Steering knuckle for a light robot car. One shape must serve left and right, 6,000 a year at low cost. The origin is where pivot axis and wheel axle cross, x rearward, z up, mm.
- It turns ±45° about the vertical axis, in round holes of 5.2 diameter in two plates. The plates fill z 13.5 to 15.5 and z −13.5 to −11.5.
- It holds a flanged ball bearing, 11 outside and 4 wide, of which 1 is flange. The bearing is put in from the car's inner side, and its axis is the axle.
- A flat link, 2 thick, lies at z −1.8 to 0.2 and moves it through a 4.3 hole at x −14. The link rests on this part.
- The wheel carries 2 N, 9 outside the pivot. The steering servo can give 0.137 N m when stalled.

The bearing leaves 3 mm of width behind its flange, so a plate 3 mm thick fills it exactly. That makes the whole knuckle one upright acrylic plate, laser-cut, with the bearing's seat drilled. The seat is 10.97 mm, a light press, chamfered on both faces so the same piece serves either side.

Flat tabs serve as pivots. Those for the plates are 3.9 × 3 mm, or 4.9 mm across corners in the 5.2 mm holes. The link's tab is 2.8 × 3 mm, or 4.1 mm in 4.3 mm. All have tapered ends, which help when several must enter at once. The clearances cost some steering play.

The body is 24.7 mm high and stands between the plates with 0.3 mm to spare. Its top edge passes the wheel's load to the upper plate. A 6 mm deep arm reaches forward to the link, which lies on the arm's upper edge.

CAD program (build123d, mm):

```python
"""Knuckle, drawn lying flat: x is the brief's x, and y is the brief's z.
Here z runs through the plate from one face, so the pivot axis lies at z = 1.5.
AXLE_Z, DECK_Z, DECK_TOP, FLOOR_TOP and LINK_TOP are heights from the ground."""

from build123d import *

T = 2
CORNER_R = 1.5
TYRE_R = 33.5
AXLE_Z = TYRE_R
DECK_Z = AXLE_Z + 13.5  # underside of the upper plate
DECK_TOP = DECK_Z + T
POST_H = 25
FLOOR_TOP = DECK_Z - POST_H
SPLINE_Z = 13.8
HORN_FLOOR = 1.3
HORN_BACK = SPLINE_Z + HORN_FLOOR
HORN_R = 14
PLAY = 0.2
LINK_TOP = DECK_TOP - HORN_BACK - PLAY
KNUCKLE_T, KNUCKLE_X, KNUCKLE_ARM_H = 3, (-8.3, 11.7), 6
KNUCKLE_TAB, ARM_TAB, TAB_LEAD = 3.9, 2.8, 1  # across its corners each tab is 0.2 to 0.3 under its hole, before the upper plate is painted
BEARING_D = 11
BEARING_GRIP, SEAT_CHAMFER = 0.03, 0.3


def pivot_tab(width, length):
    """Full width over that length, with a lead-in beyond each end."""
    with BuildSketch() as tab:
        Rectangle(width, length + 2 * TAB_LEAD)
        chamfer(tab.vertices(), 0.8 * TAB_LEAD)
    return tab.sketch


# Upright, with a tab for each plate and one on the arm for the link
top, bottom = DECK_Z - AXLE_Z - PLAY, FLOOR_TOP - AXLE_Z + PLAY / 2
arm_top = LINK_TOP - T - AXLE_Z
with BuildPart() as knuckle:
    with BuildSketch() as plan:
        with Locations((sum(KNUCKLE_X) / 2, (top + bottom) / 2)):
            RectangleRounded(KNUCKLE_X[1] - KNUCKLE_X[0], top - bottom, CORNER_R)
        with Locations((0, (top + bottom) / 2)):
            add(pivot_tab(KNUCKLE_TAB, POST_H + 2 * T))
        with Locations((-HORN_R - ARM_TAB, arm_top)):
            RectangleRounded(HORN_R + ARM_TAB, KNUCKLE_ARM_H, 1, align=(Align.MIN, Align.MAX))
        with Locations((-HORN_R, arm_top)):
            add(pivot_tab(ARM_TAB, 3 * T))
        Circle((BEARING_D - BEARING_GRIP) / 2, mode=Mode.SUBTRACT)
    extrude(amount=KNUCKLE_T)
    chamfer([e for e in knuckle.edges().filter_by(GeomType.CIRCLE) if e.radius > BEARING_D / 3], SEAT_CHAMFER)

result = knuckle.part
```
